One bearing port on a turntable is greased from a nipple 75° further round the drum. Design the pipe between them; 20 a year.

Heights count from the middle of the drum flange's rim, whose radius is 876 mm.
- The port's fitting faces outward at 240°, height 58.9, or up to 3 more or less, as the stops under the bearing are fitted to the flange's warp. The tube seats in it at radius 844.
- The nipple block sits on the rim at 165°, height 0. Its fitting faces back toward the port along the tangent, on a line 885.5 from the axis, and the tube seats 55 from the 165° radius.
- Both are cutting-ring fittings for 1/4 inch tube.
- Saddle clips on the rim at 237.5°, 213° and 188.5° hold the tube's centre at radius 879.5.

EP 2 grease comes from a hand gun. Spatter falls nearby, and the pipe is fitted by hand.

Spatter rules out a plastic hose. Soft copper tube, 6.35 × 0.9, stands the heat, seals under a cutting ring with a support sleeve pushed into each end (its bore is 4.55), and gives enough by hand to meet two fittings that are never quite in place.

From the port the tube runs outward, turns down past the flange's edge and turns again along the rim. All tight bends have a radius of 16, 2.5 diameters, so one bending die does them. Then it follows the rim at radius 879.5 for 60°, close enough to be clipped and out of the way of knocks.

The straight drop between the first two bends is drawn 26.9 long, which suits only a port at 58.9. The first clip grips the tube 22 past the lower bend, too near for it to give 3 and still enter the port's fitting square. So the port's height is measured once the bearing is bolted down, and each pipe's drop is bent to it, 23.9 to 29.9 long.

The block's fitting sits 6 further out than the clipped tube, and points along a straight line. So the tube leaves the rim 14° early, runs straight for 131, and bends back 14° into a straight tail of 27. That tail lets nut and cutting ring slide on square. The whole pipe is about 1.2 m long.

The part in build123d (millimetres):

```python
"""Grease pipe. The origin lies on the drum's axis at the height of the rim; it starts along +x, at the bearing's port."""

import math
from build123d import *

BED_T = 5  # mean height of the steel stops between flange and bearing; they are 2 to 8 high, to take up the flange's warp
FOOT_T = 31.75
SHELL_H = 551
FLANGE_R, FLANGE_T = 876, 31.75
FLANGE_Z = FOOT_T + SHELL_H
SEAT_Z = FLANGE_Z + FLANGE_T + BED_T
PORT_H = 38
PORT_FACE_R = 834
PIPE_PORT = 240
PIPE_D, PIPE_WALL, PIPE_BEND_R, PIPE_SOCKET = 6.35, 0.9, 16, 10
PIPE_SADDLE_D = 7
PIPE_R = FLANGE_R + PIPE_SADDLE_D / 2
PIPE_Z = FLANGE_Z + FLANGE_T / 2
PIPE_RISE = SEAT_Z + PORT_H - PIPE_Z
FITTING_L = 20
PIPE_FROM = PORT_FACE_R + FITTING_L - PIPE_SOCKET
PIPE_SKEW = math.degrees(math.asin(PIPE_BEND_R / PIPE_R))  # the lower bend ends this far round the rim
PIPE_DROP_R = PIPE_R * math.cos(math.radians(PIPE_SKEW))
BLOCK_AT = 165
BLOCK_W = 19.05
BLOCK_TO = 45
PIPE_LIFT = 14  # the pipe leaves the rim in a straight line, this far round from the block
PIPE_ARC = PIPE_PORT - PIPE_SKEW - PIPE_LIFT - BLOCK_AT
PIPE_CHORD = (FLANGE_R + BLOCK_W / 2 - PIPE_BEND_R - (PIPE_R - PIPE_BEND_R) * math.cos(math.radians(PIPE_LIFT))) / math.sin(math.radians(PIPE_LIFT))
PIPE_TAIL = (PIPE_R - PIPE_BEND_R) * math.sin(math.radians(PIPE_LIFT)) - PIPE_CHORD * math.cos(math.radians(PIPE_LIFT)) - BLOCK_TO - FITTING_L + PIPE_SOCKET


def polar(r, angle):
    return r * math.cos(math.radians(angle)), r * math.sin(math.radians(angle))


def annulus(outer_r, inner_r):
    with BuildSketch() as sketch:
        Circle(outer_r)
        Circle(inner_r, mode=Mode.SUBTRACT)
    return sketch.sketch


rise, b = PIPE_RISE, PIPE_BEND_R
with BuildPart() as pipe:
    with BuildLine() as path:
        lead = Line((PIPE_FROM, 0, rise), (PIPE_DROP_R - b, 0, rise))
        down = TangentArc(lead @ 1, (PIPE_DROP_R, 0, rise - b), tangent=lead % 1)
        drop = Line(down @ 1, (PIPE_DROP_R, 0, b))
        along = Vector(*polar(1, -90 - PIPE_SKEW))
        side = TangentArc(drop @ 1, Vector(PIPE_DROP_R, 0) + along * b, tangent=drop % 1)
        rim = JernArc(side @ 1, along, PIPE_R, -PIPE_ARC)
        chord = Line(rim @ 1, rim @ 1 + (rim % 1) * PIPE_CHORD)
        back = JernArc(chord @ 1, chord % 1, b, -PIPE_LIFT)
        Line(back @ 1, back @ 1 + (back % 1) * PIPE_TAIL)
    with BuildSketch(Plane(origin=lead @ 0, z_dir=(1, 0, 0))):
        add(annulus(PIPE_D / 2, PIPE_D / 2 - PIPE_WALL))
    sweep(path=path.line)

result = pipe.part
```
